Please design the rod between the piston and the jaw driver of a small air gripper, 1,500 a year.

Measure from the piston's seat, z = 0. There the rod centres in a 9 mm bore, 1.5 mm deep before an O-ring, and an M5 countersunk screw reaches 7.6 mm into it. The driver's seat is at z 25.3, with a 9 mm bore 1.7 mm deep; an M5 button screw reaches 7.5 mm in. Between them the rod slides 12.6 mm through a plastic bush of 12.06 mm bore and a 12 x 2 O-ring, which it enters from the piston's side, driver end first.

It pushes with 1,100 N and pulls with 1,010 N. If one jaw meets the work alone, the driver also bends the rod's end with up to 15 N m. Technicians will take it out and refit it without drawings.

A rod that runs in a seal and a plastic bush needs a hard, smooth skin. Bought 12 mm h6 shafting has it, so the running surface stays as sold and only the ends are turned and tapped.

Both ends are alike: one program makes them, and the rod can't be refitted wrongly. Each has a shoulder, 25.3 mm from the other, and a pilot 8.96 mm across and 1.5 mm long that centres it with 0.04 mm of play. A slim 30° lead before the shoulder opens the O-ring without cutting it.

The M5 threads are 9 mm deep, more than either screw reaches, and the two drillings don't meet.

One jaw alone bends it most at the driver's shoulder, 11.4 mm across after its lead and hollow for the thread: 15,000/(π x (11.4⁴ - 5⁴)/(32 x 11.4)) = 107 MPa, modest for shaft steel.

The model, in CadQuery:

```python
"""Piston rod, drawn about its middle: the piston's seat is at z = -12.65 and the driver's at z = 12.65.

SLOT_FLOOR and the names that end in _Z count from the gripper's foot instead.
"""

from math import radians, tan
import cadquery as cq

EDGE = 0.3  # chamfer on edges and mouths
SLOT_FLOOR = 33.5
TAP_DRILL = {2.5: 2.05, 3: 2.5, 4: 3.3, 5: 4.2, 6: 5}
DRILL_POINT = 140
SEAT_EDGE = 0.2
LEAD_ANGLE = 30
STROKE = 12.6  # gives each jaw 10 mm after backlash, coats and tolerances
ROD_D = 12
ROD_LEAD = 0.3
PILOT_D, PILOT_LENGTH, PILOT_PLAY = 9, 1.5, 0.04  # centres it in piston and driver
ROD_THREAD = 5
ROD_THREAD_DEPTH = 9
ROD_DRILL_DEPTH = 11.5
BUSH_LENGTH = 8
BUSH_SHOULDER = 1
ROD_GROOVE_WIDTH = 2.4
BOSS_LIP = 1.1
BUSH_Z = SLOT_FLOOR - BUSH_SHOULDER - BUSH_LENGTH
BOSS_Z = BUSH_Z - ROD_GROOVE_WIDTH - BOSS_LIP
CUP_Z = BOSS_Z - STROKE
HEAD_Z = SLOT_FLOOR + 0.2  # the driver stays over the floor of the jaws' slot
ROD_LENGTH = HEAD_Z - CUP_Z  # between its shoulders


def point_length(d):
    """How far a drill's point runs ahead of its full diameter."""
    return d / 2 / tan(radians(DRILL_POINT / 2))


def hole(*steps, mouth=EDGE, point=False):
    """The room of a stepped hole that runs down from z = 0: steps are (diameter, depth), mouth is its chamfer."""
    outline, top = [(0, 0), (steps[0][0] / 2 + mouth, 0)], mouth
    for d, depth in steps:
        outline += [(d / 2, -top), (d / 2, -depth)]
        top = depth
    outline.append((0, -top - point * point_length(steps[-1][0])))
    return cq.Workplane("XZ").polyline(list(dict.fromkeys(outline))).close().revolve(360, (0, 0, 0), (0, 1, 0))


pilot, shoulder, end = (PILOT_D - PILOT_PLAY) / 2, ROD_LENGTH / 2, ROD_LENGTH / 2 + PILOT_LENGTH
bore = hole((ROD_THREAD, ROD_THREAD_DEPTH), (TAP_DRILL[ROD_THREAD], ROD_DRILL_DEPTH), mouth=SEAT_EDGE, point=True)

result = (
    cq.Workplane("XZ")
    .polyline([
        (0, 0), (ROD_D / 2, 0), (ROD_D / 2, shoulder - ROD_LEAD / tan(radians(LEAD_ANGLE))), (ROD_D / 2 - ROD_LEAD, shoulder),
        (pilot, shoulder), (pilot, end - EDGE), (pilot - EDGE, end), (0, end),
    ])
    .close()
    .revolve(360, (0, 0, 0), (0, 1, 0))
    .cut(bore.translate((0, 0, end)))
    .mirror("XY", union=True)
)
```
